Air for a heat sink is drawn along its fins by a duct at one end. At present the fin tips are open, and air would enter there and miss most of the length. Close them.

Taking the middle of the fin tips as datum, 25 fins run 109 mm along the air's path. Each is 0.5 mm thick, and they stand 1.75 mm apart, 42.5 mm over all. The tips lie in one plane. A painted side plate stands 3.5 mm beyond them, and the sink can move up to 2 mm toward it. The fan's suction inside the channels is 600 Pa at most. Fins reach about 60 °C in use; a cut-out acts at 85 °C. Nothing may be drilled into the fins. One per machine, 700 a year.

Only 1.5 mm is left between fin tips and side plate at the end of the sink's movement, so a bent sheet with clips is out. A self-adhesive film 0.5 mm thick leaves 1 mm.

The film covers exactly the fins, 109 × 42.5 mm with 1 mm corners, and turns them into 24 closed channels. Air then has to enter at the far end and pass the whole length.

It bonds on 25 edges of 0.5 mm, about 1,360 mm². That is enough, because suction helps: 600 Pa over the whole film is under 3 N, and it pulls the film onto the fins. Between them it spans only 1.25 mm.

Polycarbonate keeps its shape at 85 °C, and I take the flame-retardant grade. A flat film is die-cut and pressed on by hand.

The model, in OpenSCAD:

```openscad
// Fin cover. It lies on the fin tips at z = 0; x runs along the fins toward the duct, and their middle is at x = 4.5.

$fn = 96;

SINK_U = [-50, 59];
SINK_FIN_T = 0.5;
SINK_FINS = 25;
SINK_PITCH = 1.75;
FIN_COVER_T = 0.5;
FIN_COVER_R = 1;
FINS_W = SINK_PITCH * (SINK_FINS - 1) + SINK_FIN_T;

// A rectangle between these limits, with corners of radius r.
module span(x0, x1, y0, y1, r = 0) {
    offset(r = r)
        translate([x0 + r, y0 + r])
            square([x1 - x0 - 2 * r, y1 - y0 - 2 * r]);
}

linear_extrude(height = FIN_COVER_T)
    span(SINK_U[0], SINK_U[1], -FINS_W / 2, FINS_W / 2, FIN_COVER_R);
```
